A robot's tool flange, 200 mm across, turns in front of the wrist's swing body, and a zeroing cartridge has to look at its rim from outside. This part carries the cartridge from a pad on the swing body, 105 mm from the flange's axis, which has an M8 thread and two 5 mm dowel holes 10 mm in front of and behind it. From that thread, the cartridge's M10 axis lies 67 mm forward and its seat 135 mm from the flange's axis. Tools begin 80 mm forward, and when the wrist tilts a cheek passes close behind, so nothing may reach more than 18 mm back. The feeler presses with a few newtons, but the position must return exactly after removal. 400 a year.

The difference between pad and cartridge seat, 135 − 105, is 30 mm, and that can simply be the thickness of a straight bar. So I saw 93 mm off bright C45 flat, 20 by 30 mm, and make every hole in one set-up.

The bar passes 5 mm outside the flange's rim. It ends 78 mm in front of the screw, short of the tool, and 15 mm behind it, clear of the cheek. That short tail is why the dowels are only 5 mm: a larger one at 10 mm would leave too little metal behind it, and here 2.5 mm remain.

The dowels fit without play, because any shift here would be a false zero. Both pieces must therefore hold their places within 0.02 mm. One M8 clamps the bar, since the load is only the feeler's spring. Blackening is enough protection, and keeps the faces true.

The part in build123d (millimetres):

```python
"""Cartridge holder. Holds A6's cartridge over the tool flange's rim.

The origin is the wrist centre, on the flange's axis and 150 mm behind the screw. x runs forward along that axis;
the bar lies on the pad at y = -105, and the cartridge's seat is at y = -135.
"""

import math
from collections import namedtuple
from build123d import *

A2_X, A2_Z = 350, 750  # shoulder, from A1 and the foot of the base
LINK = 1250  # A2 to A3
FLANGE_X = 230  # wrist centre to the tool flange
ZEROS = {"A1": 0, "A2": -90, "A3": 0, "A4": 0, "A5": 0, "A6": 0}  # where each feeler stands over its notch
STOCK = 3  # left on castings for machining
LEAD_IN = 0.8
PITCH = {3: 0.5, 4: 0.7, 5: 0.8, 6: 1, 8: 1.25, 10: 1.5, 12: 1.75, 14: 1.5, 16: 2, 18: 1.5, 20: 2.5, 24: 3}
CLEARANCE = {3: 3.4, 4: 4.5, 5: 5.5, 6: 6.6, 8: 9, 10: 11, 12: 13.5, 16: 17.5, 24: 26}
Reducer = namedtuple("Reducer", "name flange body bore journal length ring case_bolts out_bolts lid_bolts pinion torque")
MAIN = Reducer("Main reducer", 470, 395, 350, 310, 175, (85, 165), (216, 16, 16), (135, 12, 16), (186, 8, 8), 50, 7000)
HAND = Reducer("Hand reducer", 200, 160, 142, 130, 68, (12, 40), (90, 12, 8), (58, 12, 8), (75.5, 4, 4), 25, 1000)
PEDESTAL_Z = 155
A1_FACE = PEDESTAL_Z + MAIN.ring[1]
DISC_Z = A1_FACE - STOCK
DOG_Y = -165
FORK_REAR = -346
SWING_Y = 85
A6_OUT = FLANGE_X - 25
TOOL_D = 200
WAYS = {"+X": (1, 0, 0), "-X": (-1, 0, 0), "+Y": (0, 1, 0), "-Y": (0, -1, 0), "+Z": (0, 0, 1), "-Z": (0, 0, -1)}
CENTRE = ((0, 0),)
CUT = Mode.SUBTRACT
ASIDE = Mode.PRIVATE


def on(way, x=0, y=0, z=0):
    """The plane through a point that looks along an axis."""
    return Plane((x, y, z), x_dir=(0, 1, 0) if "X" in way else (1, 0, 0), z_dir=WAYS[way])


def polar(r, angle):
    return r * math.cos(math.radians(angle)), r * math.sin(math.radians(angle))


def outline(points, r=0, at=Plane.XY):
    """A polygon; a corner is rounded by its third number, or else by r."""
    flat = [p[:2] for p in points]
    turning = sum(a[0] * b[1] - a[1] * b[0] for a, b in zip(flat, flat[1:] + flat[:1]))
    with BuildSketch(at) as sketch:
        Polygon(*(flat if turning > 0 else flat[::-1]), align=None)
        for p in points:
            if radius := p[2] if len(p) > 2 else r:
                fillet(sketch.vertices().sort_by_distance((*p[:2], 0))[0], radius)
    return sketch.sketch


def oblong(w, h, r=0, at=Plane.XY, spots=CENTRE):
    with BuildSketch(at) as sketch:
        with Locations(*spots):
            RectangleRounded(w, h, r) if r else Rectangle(w, h)
    return sketch.sketch


def discs(d, at=Plane.XY, spots=CENTRE):
    with BuildSketch(at) as sketch:
        with Locations(*spots):
            Circle(d / 2)
    return sketch.sketch


def arc_slot(r, start, sweep, width, at=Plane.XY):
    with BuildSketch(at) as sketch:
        with BuildLine(mode=ASIDE) as path:
            CenterArc((0, 0), r, start, sweep)
        SlotArc(path.edges()[0], width)
    return sketch.sketch


def turned(profile, at=Plane.XY, mode=Mode.ADD):
    """Revolves (radius, height) corners about the plane's normal."""
    side = Plane(at.origin, x_dir=at.x_dir, z_dir=-at.y_dir)
    return revolve(outline(profile, at=side), Axis(at.origin, at.z_dir), mode=mode)


def rod(d, z0, z1, at=Plane.XY, spots=CENTRE, mode=Mode.ADD, taper=0):
    return extrude(discs(d, at.offset(z0), spots), z1 - z0, taper=taper, mode=mode)


Feature = namedtuple("Feature", "kind name at spots d depth more", defaults=[0])


def drilled(name, at, spots, d, depth):
    return Feature("drill", name, at, spots, d, depth)


def reamed(name, at, spots, d, depth):
    return Feature("ream", name, at, spots, d, depth)


def tapped(name, at, spots, m, depth):
    return Feature("tap", name, at, spots, m, depth)


def spotfaced(name, at, spots, d, stock):
    return Feature("sink", name, at.offset(stock), spots, d, stock)


def pilot_of(f):
    """Diameter and depth of the drill that goes before a tap or a reamer."""
    return (round(f.d - PITCH[f.d] + 0.01, 1), f.depth + 2 * PITCH[f.d]) if f.kind == "tap" else (round(f.d, 1) - 0.25, f.depth + 1.5)


def cutter(f):
    """What one feature takes away, about its own origin."""
    with BuildPart() as tool:
        if f.kind == "flat":
            extrude(oblong(*f.d, f.more), -f.depth)
        elif f.kind == "key":
            with BuildSketch():
                SlotOverall(*f.d)
            extrude(amount=-f.depth)
        elif f.kind in ("under", "track"):
            extrude(arc_slot(*f.more, f.d), -f.depth)
        elif f.kind == "slope":
            extrude(outline([(0, 0), (f.depth * math.tan(math.radians(f.more)), -f.depth), (f.depth, -f.depth), (f.depth, 0)], at=Plane.YZ), f.d / 2, both=True)
        elif f.kind == "groove":
            turned([((f.d + side * f.more) / 2, z) for side, z in ((-1, 0), (1, 0), (1, -f.depth), (-1, -f.depth))])
        elif f.kind == "spigot":
            turned([(f.d / 2 - LEAD_IN, 0), (f.more / 2, 0), (f.more / 2, -f.depth), (f.d / 2, -f.depth), (f.d / 2, -STOCK - 1 - LEAD_IN), (f.d / 2 - LEAD_IN, -STOCK - 1)])
        elif f.kind == "countersink":
            turned([(0, 0), (f.d / 2, 0), (0, -f.d / 2)])
        elif f.kind in ("face", "sink", "deep"):
            rod(f.d, -f.depth, 0)
        elif f.kind == "seat":
            turned([(0, 0), (f.d / 2 + LEAD_IN, 0), (f.d / 2, -LEAD_IN), (f.d / 2, -f.depth), (0, -f.depth)])
        else:
            d, deep = (f.d, f.depth) if f.kind == "drill" else pilot_of(f)
            step = [(d / 2, -f.depth), (d / 2, -deep)] * (f.kind != "drill")
            turned([(0, 0), (f.d / 2, 0), (f.d / 2, -f.depth), *step, (0, -deep - 0.3 * d)])
    return tool.part


def machine(features):
    add([f.at.location * Pos(*spot) * tool for f in features for tool in [cutter(f)] for spot in f.spots], mode=CUT, clean=False)


def radial(r, angle, z, up=1):
    """A level plane whose x points away from A1."""
    return Plane((*polar(r, angle), z), x_dir=(*polar(1, angle), 0), z_dir=(0, 0, up))


A3_STOP = (208, 137)


def stop_plane(x, z, r, angle, y, way):
    u, v = polar(r, angle)
    return Plane((x + u, y, z + v), x_dir=(-v, 0, u), z_dir=WAYS[way])


GAUGE_REACH = 35
A1_GAUGE, A2_GAUGE, A3_GAUGE = (494, -12), (314, 124), (A3_STOP[0], -14)  # radius and direction
A4_GAUGE_R, A5_GAUGE, A6_GAUGE_X = 110, (-80, 6), FLANGE_X - 13
POST_Z, A2_NOTCH_Y, HOLDER_Y = DISC_Z - 6, -110, -105
A2_NOTCH = polar(A2_GAUGE[0], A2_GAUGE[1] - ZEROS["A2"])
NOTCHES = {
    "A2": on("-Y", A2_X + A2_NOTCH[0], A2_NOTCH_Y, A2_Z + A2_NOTCH[1]),
    "A3": stop_plane(0, 0, *A3_GAUGE, DOG_Y, "-Y"),
    "A5": on("+Y", A5_GAUGE[0], SWING_Y, A5_GAUGE[1]),
    "A6": on("-X", -TOOL_D / 2, 0, A6_GAUGE_X - FLANGE_X),
}
GAUGES = {
    "A1": ("column", radial(*A1_GAUGE, POST_Z + GAUGE_REACH).rotated((0, 0, 90))),
    "A2": ("link arm", stop_plane(0, 0, *A2_GAUGE, A2_NOTCH_Y - GAUGE_REACH, "-Y")),
    "A3": ("link arm", stop_plane(LINK, 0, *A3_GAUGE, DOG_Y - GAUGE_REACH, "-Y")),
    "A4": ("fork", on("+X", FORK_REAR + 19, 0, -A4_GAUGE_R)),
    "A5": ("fork", NOTCHES["A5"].offset(GAUGE_REACH)),
    "A6": ("swing", on("-Y", A6_GAUGE_X, -TOOL_D / 2 - GAUGE_REACH)),
}


def gauge_seat(axis, wall, stock=STOCK + 1):
    return [spotfaced("cartridge seat", GAUGES[axis][1], CENTRE, 22, stock), tapped("cartridge", GAUGES[axis][1], CENTRE, 10, wall + 4)]


A6_FACE = A6_OUT - HAND.ring[1]
HOLDER_PAD, HOLDER_DOWELS, HOLDER_DOWEL = 30, [(-10, 0), (10, 0)], (5, 20)  # the pad's length; the dowels' diameter and length
HOLDER_SEAT = on("-Y", A6_FACE - HOLDER_PAD / 2, HOLDER_Y)
HOLDER_BAR = (A6_FACE - HOLDER_PAD, FLANGE_X - 2, 20, TOOL_D / 2 + GAUGE_REACH + HOLDER_Y)  # its ends, width and thickness
HOLDER_TOP = HOLDER_SEAT.offset(HOLDER_BAR[3])
HOLDER_CUTS = [drilled("screw", HOLDER_TOP, CENTRE, CLEARANCE[8], HOLDER_BAR[3]), reamed("dowels", HOLDER_TOP, HOLDER_DOWELS, HOLDER_DOWEL[0], HOLDER_BAR[3] + 1),
               gauge_seat("A6", HOLDER_BAR[3])[1]]

rear, front, width, thick = HOLDER_BAR
with BuildPart() as holder:
    extrude(oblong(front - rear, width, 0, on("-Y", (rear + front) / 2, HOLDER_Y)), thick)
    machine(HOLDER_CUTS)

result = holder.part
```
